We need a post to carry an engine cradle's load through a drone's body. Four of them stand between two 3 mm plates whose facing sides are 60 mm apart. From above, an M5 screw comes through cradle and plate and reaches 9 mm into the post. From below, another M5 screw comes through the lower plate and also reaches 9 mm in. Both plates have 5.5 mm holes, and each screw is tightened to about 6 kN.

The engine set weighs about 8 kg. A hard landing brings 9 g, so each post sees some 180 N, with engine vibration on top. The bay is dry but ventilated with outside air. 480 a year.

The landing load is small; the screws' own tension sizes this post. I turn it from 10 mm round bar in 6061-T6, 60 mm long, with both ends faced so that the plates stay parallel.

A 0.4 mm chamfer leaves a 9.2 mm end face. Around the plate's 5.5 mm hole that is 42.7 mm² of contact, and 6 kN gives 141 MPa against a yield of 276. An 8 mm bar with the same chamfer would have only 17 mm² and 350 MPa, and would crush.

Each end is tapped M5, 11 mm deep, for the 9 mm that the screws reach. The tap drill runs 2.4 mm deeper, which still leaves solid metal in the middle. Anodising protects it from damp air.

CAD program (CadQuery, mm):

```python
"""Standoff."""

import cadquery as cq

BAY = 30
PITCH = {2.5: 0.45, 3: 0.5, 4: 0.7, 5: 0.8, 6: 1, 8: 1.25}


def tap(body, size, face, depth):
    """Blind threads, with the tap drill three pitches deeper."""
    return (
        body.faces(face)
        .workplane(origin=(0, 0, 0))
        .hole(size, depth)
        .faces(face)
        .workplane(origin=(0, 0, 0))
        .hole(round(size - PITCH[size], 1), depth + 3 * PITCH[size])
    )


post = cq.Workplane("XY").circle(5).extrude(BAY, both=True).faces("<Z or >Z").edges().chamfer(0.4)
post = tap(post, 5, ">Z", 11)
post = tap(post, 5, "<Z", 11)

result = post
```
